- Job: lower housing of a drone's motor controller; it cools the power board and closes the room against hosing (IPX6).
- Origin: motor axis at the upper housing's seam face; y runs toward the arm, z up.
- Upper housing: M3 threads at (±14.3, -33) and (±14, 38.5), each behind a 5.2 mm seat 1 mm deep. A 1.5 mm sponge gasket, 3 mm wide, must end 1.0 mm thick.
- Power board: underside at z -8.2; M2.5 screws at (±25, 8), (±24, -11.8), (±6.25, -25.5), (0, 24.5).
- Three soft pads, 9.6 x 27 x 1.5 mm, at x -14.5, 0 and 14.5, y -2, to be squeezed to 1.2 mm.
- Lens in the nose, 24.4 mm wide, down to z -9.2, with a strip 36.8 mm wide along the rim, down to z -2.2. A lamp board, 25 x 8.6 x 1 mm, sits on the lens's back at y -39.6 to -38.6, down to z -9.7, and needs a stop behind it. Cable gland 16 mm wide at y 41 to 44.5, down to z -8.
- Arm tube, up to 30.1 mm, on the seam from y 45; it must not be touched. From y 65 a separate lower clamp jaw grips it, and this housing must end short of that.
- Heat: three legs of 1.5 milliohm switches, 40 A rms for seconds.
- Yearly need: 30,000.

Conduction alone makes 3 x 40² x 0.0015 = 7 W at full load, and switching adds to it. Fins and a tub in one piece need no joint in the heat's path, so this is an A380 die casting. The fins run crosswise at 5 mm pitch. Under the board they are 4.5 mm deep below a 2 mm floor.

Four heights decide whether it works, and one milling set-up cuts them all. The rim lies at z -1, which leaves the gasket its 1.0 mm. The board's posts end at z -8.2 and the pads' plateaus at z -9.4, which gives the 1.2 mm squeeze. Four 5 mm spigots rise 2 mm from the rim, to z 1, and seat in the upper housing, so screw torque can't crush the gasket further.

The threads in the posts are blind, with bosses below them, so no water enters there. Round the tube the bore is 30.8 mm, about 0.3 mm clear of the largest tube. At the tube's end the bulkhead's face has only 1° of draft: it leans to y 44.73 at the tube's underside, 0.27 mm from the tube, and the M3 screws have 0.1 mm of play in their 3.2 mm holes. With the 2° of the outside walls it would reach y 44.98, and 0.02 mm is less than that play. The casting shrinks away from the die at this face, so 1° is enough to release it. The face's top edge stays at y 44.5, because the gasket needs the 3 mm of rim behind it.

The model, in CadQuery:

```python
"""Heat sink. Here z 0 is the fins' lower face; the brief's datum, the seam face, lies at z 17 (AXIS_Z)."""

import cadquery as cq
from math import atan2, degrees, hypot, radians, sqrt, tan

SIDES = (-1, 1)
AXIS_Z = 17
SOCKET_Y, MOUTH_Y = 45, 88
SOCKET_LEAD_IN = 0.8
SINK_BORE = 30.8
COLLAR_R = 17
CLAMP_Y = 65  # the lower jaw is a piece of its own
SINK_END_Y = CLAMP_Y - 0.6
BASE_R, NECK_HALF, BLEND_R = 35.3, 18.8, 45
NOSE_R, NOSE_HALF, NOSE_CORNER, NOSE_ROOT = 44.7, 20.3, 3, 4
DRAFT_OUT, DRAFT_IN = 2, 3
BULKHEAD_DRAFT = 1  # on the face toward the tube's end, which 2 degrees would bring within 0.02 of the tube
BULKHEAD_Y = 41.5
CASE_SCREWS = [(side * x, y) for x, y in ((14.3, -33), (14, 38.5)) for side in SIDES]
SPIGOT_D, SPIGOT_TOP, CASE_SEAT_Z = 5, 18, 11.5
GASKET_GAP = 1
SINK_TOP = AXIS_Z - GASKET_GAP
SINK_WALL, SKIRT_Z, SKIRT_IN, BELLY_IN = 4.2, 6.4, 1.3, 9
GROOVE_Y, GROOVE_PITCH, GROOVE_COUNT, GROOVE_W, GROOVE_TOP, GROOVE_IN = -20.5, 5, 17, 3.2, 12.2, 2.5
SCALLOP_TOP, BILGE = 8.2, (10.8, 7.5)
FIN_ROOT = 4.5
FLOOR_Z = 6.5
PLATEAU_Z = 7.6
LAMP_STOP_Z = 8
LENS_HALF, LENS_SILL, LENS_STRIP_Z, LENS_STRIP_HALF, FRONT_WALL = 12.2, 7.8, 14.8, 18.4, 2.3
LENS_BACK = -39.6
LENS_GLUE = 0.1
GLAND_HALF = 8
GLAND_SILL = 9
POWER_Z = 8.8
STANDOFFS = [(side * x, y) for side in SIDES for x, y in ((25, 8), (24, -11.8))]
HOLD_DOWNS = [(-6.25, -25.5), (6.25, -25.5), (0, 24.5)]  # with the standoffs they press the bridge on its pads from all sides
POSTS = STANDOFFS + HOLD_DOWNS
LEG_X = (-14.5, 0, 14.5)
HIGH_Y = 5
LOW_Y = -9
PAD_W = 9.6
PAD_L = 27
PAD_Y = (HIGH_Y + LOW_Y) / 2
LAMP_T = 1


def up(z):
    return cq.Workplane("XY", origin=(0, 0, z))


def across(y, z=0):
    """A workplane across the tube at y, facing the nose."""
    return cq.Workplane("XZ", origin=(0, y, z))


def lean(height, angle):
    return height * tan(radians(angle))


def cones(points, z, r0, r1, height):
    """Upright cones at the points, with radius r0 at height z."""
    cone = cq.Solid.makeCone(r0, r1, height)
    return up(z).pushPoints(points).eachpoint(lambda loc: cone.moved(loc))


def plan(inset, end_y, side_inset=None, front_inset=None):
    """Outline of the housings: the motor's circle, the lamp nose, and the neck that blends into the collar."""
    r, neck = BASE_R - inset, NECK_HALF - inset
    half, front = NOSE_HALF - (side_inset or inset), NOSE_R - (front_inset or inset)
    blend = cq.Vector(NECK_HALF + BLEND_R, sqrt((BASE_R + BLEND_R) ** 2 - (NECK_HALF + BLEND_R) ** 2))
    waist = blend.normalized() * r
    root, corner = (half, -sqrt(r * r - half * half)), (half, -sqrt(front * front - half * half))
    base_mid = (cq.Vector(*root) + waist).normalized() * r
    blend_mid = blend + ((waist + cq.Vector(neck, blend.y)) * 0.5 - blend).normalized() * (BLEND_R + inset)
    wire = (
        cq.Workplane("XY")
        .moveTo(-corner[0], corner[1])
        .threePointArc((0, -front), corner)
        .lineTo(*root)
        .threePointArc((base_mid.x, base_mid.y), (waist.x, waist.y))
        .threePointArc((blend_mid.x, blend_mid.y), (neck, blend.y))
        .lineTo(neck, MOUTH_Y)
        .lineTo(-neck, MOUTH_Y)
        .lineTo(-neck, blend.y)
        .threePointArc((-blend_mid.x, blend_mid.y), (-waist.x, waist.y))
        .threePointArc((-base_mid.x, base_mid.y), (-root[0], root[1]))
        .close()
        .val()
    )
    outline = cq.Face.makeFromWires(wire)
    for (x, y), radius in ((corner, max(NOSE_CORNER - inset, 1)), (root, NOSE_ROOT)):
        outline = outline.fillet2D(radius, [v for v in outline.Vertices() if abs(abs(v.X) - x) + abs(v.Y - y) < 0.01])
    beyond = cq.Face.makePlane(100, 100, (0, end_y + 50, 0), (0, 0, 1))
    return outline.cut(beyond).Faces()[0].outerWire()


def drafted(outline, z, height, angle):
    """The outline extended down from height z, narrowing by the draft angle."""
    foot = outline.offset2D(-lean(height, angle), "intersection")[0]
    solid = cq.Solid.makeLoft([outline.moved(cq.Location((0, 0, z))), foot.moved(cq.Location((0, 0, z - height)))])
    return cq.Workplane(obj=solid)


def barrel(radius, y0, y1, z=AXIS_Z):
    """A cylinder along the tube."""
    return across(y1, z).circle(radius).extrude(y1 - y0)


def funnel(diameter, mouth_y, z):
    """The lead-in for the tube at the mouth of a bore."""
    r, run = diameter / 2, SOCKET_LEAD_IN
    return (
        up(z)
        .polyline([(0, mouth_y - run - 1), (r - 1, mouth_y - run - 1), (r + run + 1, mouth_y + 1), (0, mouth_y + 1)])
        .close()
        .revolve(360, (0, 0), (0, 1))
    )


def taper_along_y(y0, y1, z0, z1, half=60, draft=DRAFT_OUT):
    """A slab from y0 to y1 at height z0 that thins toward z1 by the draft angle."""
    step = lean(abs(z1 - z0), draft)
    return (
        cq.Workplane("YZ")
        .polyline([(y0, z0), (y1, z0), (y1 - step, z1), (y0 + step, z1)])
        .close()
        .extrude(half, both=True)
    )


def bilge(inset=0):
    """All that lies above the two bevels along the lower flanks of the heat sink."""
    z, run = BILGE
    half = [(BASE_R - 2 * run - inset, z - 2.2 * run), (BASE_R + run - inset, z + 1.1 * run)]
    return (
        cq.Workplane("XZ")
        .polyline(half + [(-x, y) for x, y in half[::-1]])
        .close()
        .extrude(MOUTH_Y, both=True)
    )


def sink_skin():
    """The outside of the heat sink as cast: cross fins under a tub, and round the lower half of the socket."""
    end_y, skirt_in = SINK_END_Y, lean(SINK_TOP - SKIRT_Z, DRAFT_OUT)
    tub = (
        drafted(plan(GROOVE_IN, SOCKET_Y + 2.1), SINK_TOP, SINK_TOP - FIN_ROOT, DRAFT_OUT)
        .union(barrel(COLLAR_R - 0.1, BULKHEAD_Y + 0.5, end_y))
        .union(cones(POSTS, 0.6, 2.55, 2.75, 5))
        .union(cones(CASE_SCREWS, FIN_ROOT, 4.3, 4.6, GROOVE_TOP - FIN_ROOT))
    )

    grooves = taper_along_y(-60, GROOVE_Y - 2 * GROOVE_PITCH, -1, FIN_ROOT)
    for k in range(-2, GROOVE_COUNT):
        y, half = GROOVE_Y + k * GROOVE_PITCH, GROOVE_W / 2 + 0.3
        grooves = grooves.union(taper_along_y(y - half, y + half, -1, GROOVE_TOP if k >= 0 else SCALLOP_TOP))
    grooves = grooves.union(
        up(-1)
        .pushPoints([(side * 25, GROOVE_Y + 12 * GROOVE_PITCH) for side in SIDES])
        .rect(31, 2 * GROOVE_PITCH)
        .extrude(FIN_ROOT + 1, taper=DRAFT_IN)
    ).cut(tub)

    sections = [
        plan(inset, end_y - lean(max(GROOVE_TOP + 1 - z, 0), DRAFT_OUT), nose, nose).moved(cq.Location((0, 0, z)))
        for z, inset, nose in ((SINK_TOP, 0, 0), (GROOVE_TOP + 1, 0.1, 0.1), (SKIRT_Z, SKIRT_IN, skirt_in), (0, BELLY_IN, BELLY_IN - 1))
    ]
    return (
        cq.Workplane(obj=cq.Solid.makeLoft(sections, True))
        .intersect(bilge())
        .cut(grooves)
        .cut(cones(CASE_SCREWS, -1, 3.4, 2.95, CASE_SEAT_Z + 1))
    )


def notch(half, sill, y, depth):
    """A drafted U, open at the seam, that reaches by depth to both sides of y."""
    step = lean(SINK_TOP - sill, DRAFT_IN)
    return (
        across(y)
        .polyline([(step - half, sill), (half - step, sill), (half, SINK_TOP), (-half, SINK_TOP)])
        .close()
        .extrude(depth, both=True)
    )


def lens_strip(z, height, clear=0):
    """The clear strip that runs along the nose under the seam."""
    return (
        up(z)
        .center(0, -NOSE_R + 3)
        .rect(2 * (LENS_STRIP_HALF + clear), 12)
        .extrude(height)
        .cut(up(z).circle(NOSE_R - FRONT_WALL - 3 * clear).extrude(height))
    )


def sink_room():
    room = drafted(plan(SINK_WALL, BULKHEAD_Y, 3, FRONT_WALL), SINK_TOP, SINK_TOP - FLOOR_Z, DRAFT_IN).intersect(bilge(2.4))
    for x, y in CASE_SCREWS:
        dx, dy = x * 0.3, y * 0.14
        room = room.cut(
            up(FLOOR_Z)
            .pushPoints([(x + dx, y + dy)])
            .slot2D(2 * hypot(dx, dy) + 9.6, 9.6, degrees(atan2(dy, dx)))
            .extrude(SINK_TOP - FLOOR_Z, taper=DRAFT_IN)
        )
    # Plateaus under the bridge legs, posts for the board, and a stop behind the lamp board
    plateau = cq.Sketch().rect(PAD_W + 0.4, PAD_L + 0.4).vertices().fillet(1.5).reset()
    for x in LEG_X:
        room = room.cut(
            cq.Workplane("XY", origin=(x, PAD_Y, FLOOR_Z))
            .placeSketch(plateau)
            .extrude(PLATEAU_Z - FLOOR_Z, taper=DRAFT_IN)
        )
    room = room.cut(cones(POSTS, FLOOR_Z, 2.9, 2.7, POWER_Z - FLOOR_Z))
    lamp_stop = cq.Sketch().rect(12, 2).vertices().fillet(0.6).reset()
    return room.cut(
        cq.Workplane("XY", origin=(0, LENS_BACK + LAMP_T + 1.1, FLOOR_Z))
        .placeSketch(lamp_stop)
        .extrude(LAMP_STOP_Z - FLOOR_Z, taper=DRAFT_IN)
    )


def sink_casting():
    socket = barrel(SINK_BORE / 2, SOCKET_Y - 1, MOUTH_Y).intersect(
        taper_along_y(SOCKET_Y - 0.53, MOUTH_Y + 5, AXIS_Z, -1, draft=BULKHEAD_DRAFT)
    )
    return (
        sink_skin()
        .cut(sink_room())
        .cut(socket)
        .cut(funnel(SINK_BORE, SINK_END_Y, AXIS_Z))
        .cut(notch(GLAND_HALF, GLAND_SILL, BULKHEAD_Y + 1.5, 2.5))
        # The lens is bedded in glue, its top flush with the milled rim
        .cut(notch(LENS_HALF + LENS_GLUE, LENS_SILL - LENS_GLUE, -NOSE_R + 2, 3.2))
        .cut(lens_strip(LENS_STRIP_Z - LENS_GLUE, 2, LENS_GLUE))
        .union(cones(CASE_SCREWS, SINK_TOP, SPIGOT_D / 2, SPIGOT_D / 2 - 0.2, SPIGOT_TOP - SINK_TOP))
    )


POST_THREAD_Z, POST_DRILL_Z = 3.5, 2.7

sink = (
    sink_casting()
    .cut(up(CASE_SEAT_Z).pushPoints(CASE_SCREWS).circle(1.6).extrude(10))
    .cut(up(POST_THREAD_Z).pushPoints(POSTS).circle(1.25).extrude(POWER_Z - POST_THREAD_Z))
    .cut(up(POST_DRILL_Z).pushPoints(POSTS).circle(1.025).extrude(POWER_Z - POST_DRILL_Z))
)

result = sink
```
